One shaft carries a motor's rotor at one end and a propeller in sea water at the other. Datum: the front bearing's front face, plus aft.

- Bearing 608 (bore 8) at 0 to 7; a wall at -1.5.
- Rotor core, bore 14, at 17 to 109, fitted from the front.
- Two 6001 bearings (bore 12) at 116.5 to 132.5, fitted from the rear. They take thrust both ways.
- Lip seals for a 12 mm shaft between 136 and 150, and at 166 to 169. The shaft enters them from inside.
- Thrust washer, bore 10, at 170 to 173; it can be coned to suit.
- Propeller hub, bore 9.965, at 173 to 211. A slot 3.1 wide and 4 deep crosses its front face for a drive pin.
- An M8 nut behind the hub, threaded 15 deep.
- 7.2 N m; 294 N ahead, 210 N astern; 3,900 rpm at most.
- 500 a year.

One end of this shaft is wet, so it is 316, turned from bar and ground between centres. 316 is soft under a rubbing lip, so the seal track is ground to 11.92 mm, hard chromed to 11.98 and polished.

- A 16 mm collar separates core and rear bearings and takes thrust astern. Thrust ahead goes to a circlip in an 11.5 mm groove behind the bearings.
- The core slides over 13.98 mm and is pressed only on the last 22 mm, at 14.03.
- The rear bearings slip over the track before they grip on 12.006 mm.
- The track ends in a 30° ramp down to 9.945 mm. It opens the seal lips gently, and the washer seats on it, so no square step is needed.
- A 3 mm cross hole takes the drive pin. Torsion in the 9.945 mm section is 16 × 7,200/(π × 984) = 37 MPa before the hole's stress rise.
- An M8 thread ends the shaft, behind a 6.2 mm relief.

CAD program (OpenSCAD, mm):

```openscad
// Shaft. Z points aft. A station is a z counted from the thruster's nose face, so the brief's datum lies at z = 15.

$fn = 96;

LEAD_IN = 0.5;
TAIL_AT = 130.5; // inner face of the tail cap
TAIL_BEARING = [12, 28, 8, 17.1]; // 6001: bore, outside, width, inner ring
NOSE_BEARING = [8, 22, 7, 12.5]; // 608
NOSE_BEARING_AT = 15;
RETAINER_T = 3;
RETAINER_PILOT = 1.5;
RETAINER_GAP = 0.5; // between the tail cap and the plate that clamps the rear bearings in it
RETAINER_AT = TAIL_AT - RETAINER_GAP - RETAINER_T;
TAIL_BEARING_AT = RETAINER_AT + RETAINER_T + RETAINER_PILOT;
CLIP_AT = TAIL_BEARING_AT + 2 * TAIL_BEARING[2];
CLIP_GROOVE_D = 11.5;
CLIP_GROOVE_W = 1.1;
STACK_AT = 35;
LAMINATIONS = 172;
LAMINATION_T = 0.5;
STACK_L = LAMINATIONS * LAMINATION_T;
CORE_BORE = 14;
RING_W = 3;
CORE_AT = STACK_AT - RING_W;
CORE_L = STACK_L + 2 * RING_W;
SHAFT_AT = 14.5;
SHAFT_END_AT = 238;
// fits, on the diameter
K5 = 0.006;
G6 = 0.02;
CORE_PRESS = 0.03;
// on the seals' track, and all over the propeller
CHROME = 0.03;
HARD_COAT = 0.035;
TRACK_D = TAIL_BEARING[0] - G6 - 2 * CHROME; // as ground, before plating
SHAFT_NECK_D = 11;
COLLAR_D = 16;
PRESS_L = 22;
SEAT_D = 10;
SEAT_AT = 185;
SEAT_END_AT = 221;
SEAT_SHAFT_D = SEAT_D - G6 - HARD_COAT; // half of the coat grows into the propeller's bore
SEAL_RAMP = 30; // degrees: the DIN 3760 lead-in for the lips, on which the thrust washer seats
NUT_THREAD = 8;
NUT_LEAD_IN = 0.9;
RELIEF_D = 6.2;
RELIEF_W = 3;
PIN_D = 3;
PIN_AT = 190;

COLLAR_AT = CORE_AT + CORE_L;
SEAL_RAMP_L = (TRACK_D - SEAT_SHAFT_D) / 2 / tan(SEAL_RAMP);

NOSE_SEAT_D = NOSE_BEARING[0] + K5;
NOSE_SEAT_END_AT = NOSE_BEARING_AT + NOSE_BEARING[2];
CORE_SLIDE_D = CORE_BORE - G6;
CORE_PRESS_D = CORE_BORE + CORE_PRESS;
TAIL_SEAT_D = TAIL_BEARING[0] + K5;

// (diameter, z) corners of the shaft; z is the station.
SHAFT_LINE = [
    [NOSE_SEAT_D - 2 * LEAD_IN, SHAFT_AT],
    [NOSE_SEAT_D, SHAFT_AT + LEAD_IN],
    [NOSE_SEAT_D, NOSE_SEAT_END_AT],
    [SHAFT_NECK_D, NOSE_SEAT_END_AT],
    [SHAFT_NECK_D, CORE_AT],
    [CORE_SLIDE_D - 2 * LEAD_IN, CORE_AT],
    [CORE_SLIDE_D, CORE_AT + LEAD_IN],
    [CORE_SLIDE_D, COLLAR_AT - PRESS_L],
    [CORE_PRESS_D, COLLAR_AT - PRESS_L],
    [CORE_PRESS_D, COLLAR_AT],
    [COLLAR_D, COLLAR_AT],
    [COLLAR_D, TAIL_BEARING_AT],
    [TAIL_SEAT_D, TAIL_BEARING_AT],
    [TAIL_SEAT_D, CLIP_AT],
    [CLIP_GROOVE_D, CLIP_AT],
    [CLIP_GROOVE_D, CLIP_AT + CLIP_GROOVE_W],
    [TRACK_D, CLIP_AT + CLIP_GROOVE_W],
    [TRACK_D, SEAT_AT],
    [SEAT_SHAFT_D, SEAT_AT + SEAL_RAMP_L],
    [SEAT_SHAFT_D, SEAT_END_AT - LEAD_IN],
    [SEAT_SHAFT_D - 2 * LEAD_IN, SEAT_END_AT],
    [RELIEF_D, SEAT_END_AT],
    [RELIEF_D, SEAT_END_AT + RELIEF_W],
    [NUT_THREAD, SEAT_END_AT + RELIEF_W],
    [NUT_THREAD, SHAFT_END_AT - NUT_LEAD_IN],
    [NUT_THREAD - 2 * NUT_LEAD_IN, SHAFT_END_AT],
];

// The half section of a turned piece, from (diameter, z) corners.
module half_section(points) {
    polygon([for (p = points) [p[0] / 2, p[1]]]);
}

module shaft() {
    difference() {
        rotate_extrude()
            half_section(concat([[0, SHAFT_AT]], SHAFT_LINE, [[0, SHAFT_END_AT]]));
        translate([0, 0, PIN_AT])
            rotate([0, 90, 0])
                cylinder(d = PIN_D, h = 2 * SEAT_D, center = true);
    }
}

shaft();
```
